- Job: the ground-contact plate of a prosthetic foot. It supports the forefoot and gives at the heel.
- Datum: floor under the plate's toe; x toward the heel, z up.
- A keel lies on top as far as about x = 137. The joint starts at (-3, 9.1), just ahead of the toe, follows (38, 0.9), rounded 150 mm, and (97, 9.2), rounded 250 mm, then heads for (158, 22.4).
- Two M6 bolts at x = 79.5, y = ±14, tilted 9°. Their nuts have a 9 mm sleeve and a 15 mm flange with 12 mm flats. The flange bears 7.6 mm below the washer plane at z = 11.2.
- Two stop pads, 27 × 16 mm, sit at x = 203, y = ±9.5, on a face falling 15°.
- Step load: 1,200 N at x = 46 or x = 232.
- Left and right must yield separately on side slopes.
- Room in the cover: 255 × 65 mm.
- Wet shoes; 2,000 a year.

The heel must bend in every step while the forefoot stays bolted to the keel. I choose a carbon-ply laminate, pressed in a matched mould so that the long plies follow the arch.

The plate is about 6.6 mm thick where it leaves the keel and about 4 mm at the heel contact. At the first of these, 1,200 N × 95 mm over a section modulus of 415 mm³ gives about 275 MPa, against 850 MPa for this lay-up.

Slots 2 mm wide run in from both ends to x = 100 and x = 150, so the sides bend separately. Each ends in a 4 mm hole, which avoids a sharp slot end. The middle stays whole and ties the halves together.

Pockets 12.2 mm wide, cut from below, hold the nuts' flats, so the bolts can be tightened from above.

CAD program (CadQuery, mm):

```python
"""Sole plate."""

import math
import cadquery as cq

SLOT_W = 2
RELIEF_D = 4  # hole at the closed end of a plate's slot
FORE_ANGLE = 9  # the flat on which the forefoot washers bear
FORE_BOLT, FORE_BOLT_Y = (79.5, 11.2), 14
SOLE_LENGTH = 253
TOE_SLOT_END = 100
HEEL_SLOT_END = 150
TOE_JOINT = 9.1
JOINT_LINE = [(38, 0.9, 150), (97, 9.2, 250)]  # where the keel lies on the sole plate
PARTING = (158, 22.4)  # behind it the two plates spread
HEEL_DIP, HEEL_TOP = (229, 3.2), 5.2
SOLE_UNDER = [(-3, 7.3, -14), (46, 0, 0), (84, 1.7, 6), (125, 8.6, 12), (159, 13.6, 0), (196, 6.2, -14), (232, 0, 0), (256, 1.8, 7)]  # (x, z, slope)
FOREFOOT_PLAN = [(0, 0), (1.6, 8.8), (9.6, 17.8), (28, 27), (56, 31.6), (88, 31.5), (131, 29.1), (158, 27.2)]
HEEL_PLAN = [(190, 25.8), (222, 25.5), (239, 22), (249, 13), (SOLE_LENGTH, 0)]
NUT_FLANGE_AF = 12
NUT_SLEEVE_D = 9
NUT_H = 4.2
NUT_SEAT, NUT_POCKET_L, NUT_POCKET_R = 7.6, 16, 3  # the flange's pocket, from the keel's top down
GLUE_PLAY = 0.1


def sin(angle):
    return math.sin(math.radians(angle))


def cos(angle):
    return math.cos(math.radians(angle))


BEFORE_TOE, PAST_HEEL = SOLE_UNDER[0][0], SOLE_UNDER[-1][0]
SOLE_TOP = [(BEFORE_TOE, TOE_JOINT, 0), *JOINT_LINE, (*PARTING, 90), (*HEEL_DIP, 60), (PAST_HEEL, HEEL_TOP, 0)]
FORE = cq.Plane(
    origin=(FORE_BOLT[0], 0, FORE_BOLT[1]),
    xDir=(cos(FORE_ANGLE), 0, sin(FORE_ANGLE)),
    normal=(-sin(FORE_ANGLE), 0, cos(FORE_ANGLE)),
)  # between the forefoot bolts
FORE_BOLTS = [(0, -FORE_BOLT_Y), (0, FORE_BOLT_Y)]
REACH = 50  # half the length of a prism that is trimmed afterwards


def profile(section, corners):
    """A side profile of straights and arcs."""
    section = section.lineTo(*corners[0][:2])
    for before, corner, after in zip(corners, corners[1:], corners[2:]):
        point = cq.Vector(*corner[:2])
        back = (cq.Vector(*before[:2]) - point).normalized()
        ahead = (cq.Vector(*after[:2]) - point).normalized()
        setback = corner[2] / math.tan(back.getAngle(ahead) / 2)
        start, end = point + back * setback, point + ahead * setback
        section = section.lineTo(start.x, start.y).tangentArcPoint((end.x, end.y), relative=False)
    return section.lineTo(*corners[-1][:2])


def slot(open_at, closed_at):
    """A slot up the middle of a plate, which ends in a relief hole."""
    relief = cq.Workplane("XY").center(closed_at, 0).circle(RELIEF_D / 2).extrude(REACH, both=True)
    return (
        cq.Workplane("XY")
        .center((open_at + closed_at) / 2, 0)
        .rect(abs(closed_at - open_at), SLOT_W)
        .extrude(REACH, both=True)
        .union(relief)
    )


underside = cq.Workplane("XZ").spline(
    [p[:2] for p in SOLE_UNDER],
    tangents=[(cos(p[2]), sin(p[2])) for p in SOLE_UNDER],
)
slab = profile(underside, SOLE_TOP[::-1]).close().extrude(REACH, both=True)

sole_plan = (
    cq.Workplane("XY")
    .spline(FOREFOOT_PLAN + HEEL_PLAN, tangents=[(0, 1), (0, -1)], scale=False)
    .mirrorX()
    .extrude(REACH, both=True)
)

nut_sleeves = cq.Workplane(FORE).pushPoints(FORE_BOLTS).circle((NUT_SLEEVE_D + GLUE_PLAY) / 2).extrude(-REACH)

# pockets that keep the nuts from turning
pocket_plan = (
    cq.Sketch()
    .push(FORE_BOLTS)
    .rect(NUT_POCKET_L, NUT_FLANGE_AF + 2 * GLUE_PLAY)
    .reset()
    .vertices()
    .fillet(NUT_POCKET_R)
)
nut_pockets = cq.Workplane(FORE).workplane(offset=-NUT_SEAT).placeSketch(pocket_plan).extrude(-NUT_H)

sole = (
    slab.intersect(sole_plan)
    .cut(slot(BEFORE_TOE, TOE_SLOT_END))
    .cut(slot(PAST_HEEL, HEEL_SLOT_END))
    .cut(nut_sleeves)
    .cut(nut_pockets)
)

result = sole
```
